A float arm in a disinfectant basin rocks on a pin between two upright cheeks and opens the filling valve. The pin must come out for cleaning.

- Cheeks: outer faces 20.8 mm apart, inner faces 14.9, bores 4.1 mm in line.
- Arm: 14 mm wide, bore 4.2 mm.
- Motion: 10.4 degrees, slowly, whenever the pool sinks.
- Load: at most 5 N, across the pin's middle.
- Free space beyond each cheek: 12 mm.
- The cheeks share one foot, held in the basin by two screws from above. With the tank off and the screws out, it lifts out with arm and pin.
- The pin is pushed in from one side, and must not wander out either way.
- Surroundings: fog and splashes of water-based disinfectant, all day.
- Needed: 2,000 a year.

Constant disinfectant decides the material: stainless steel 316, passivated after turning.

Strength doesn't set the size. With 5 N in the middle of a 14.9 mm span, a 4 mm pin sees 5 x 14.9 / 4 / 6.3 = 3 MPa. Its diameter comes from the bores, which leave it 0.1 mm of play in the cheeks and 0.2 in the arm.

A head 7 mm across and 1.5 thick stops it on one side. On the other, a groove 0.7 wide with a 3.2 mm root takes a standard E-clip, which comes off with pliers. It is ordered in stainless steel too, as the usual spring steel would rust here. From head to groove is 21.2 mm, 0.4 more than the cheeks' span, so the clip never pinches them. The end is chamfered by 0.4 mm to find the bores.

With its head the pin is 25 mm long, so it can't be drawn out within the 12 mm beside a cheek. For cleaning, the cheeks' foot is unscrewed and lifted out first, and it goes back with arm and pin already in it.

Head, shank and groove are turned in one chucking, and the pin is parted off.

The part in build123d (millimetres):

```python
"""Pivot pin."""

from build123d import *

PIN_D, PIN_HEAD, PIN_GRIP, PIN_GROOVE, PIN_L = 4, (7, 1.5), 21.2, (3.2, 0.7), 23.5  # groove for DIN 6799 3.2


def outline(*points, on=Plane.XZ):
    """A closed outline; a third number rounds that corner."""
    area = sum(a[0] * b[1] - b[0] * a[1] for a, b in zip(points, points[1:] + points[:1]))
    with BuildSketch(on) as sketch:
        Polygon(*[p[:2] for p in (points if area > 0 else points[::-1])], align=None)
        for u, v, radius in (p for p in points if len(p) == 3):
            fillet(sketch.vertices().sort_by_distance((u, v, 0))[0], radius)
    return sketch.sketch


r, (head, high), (root, width) = PIN_D / 2, PIN_HEAD, PIN_GROOVE
with BuildPart() as pin:
    revolve(outline((0, -high), (head / 2, -high), (head / 2, 0), (r, 0), (r, PIN_GRIP), (root / 2, PIN_GRIP), (root / 2, PIN_GRIP + width), (r, PIN_GRIP + width),
                    (r, PIN_L - 0.4), (r - 0.4, PIN_L), (0, PIN_L)), Axis.Z)

result = pin.part
```
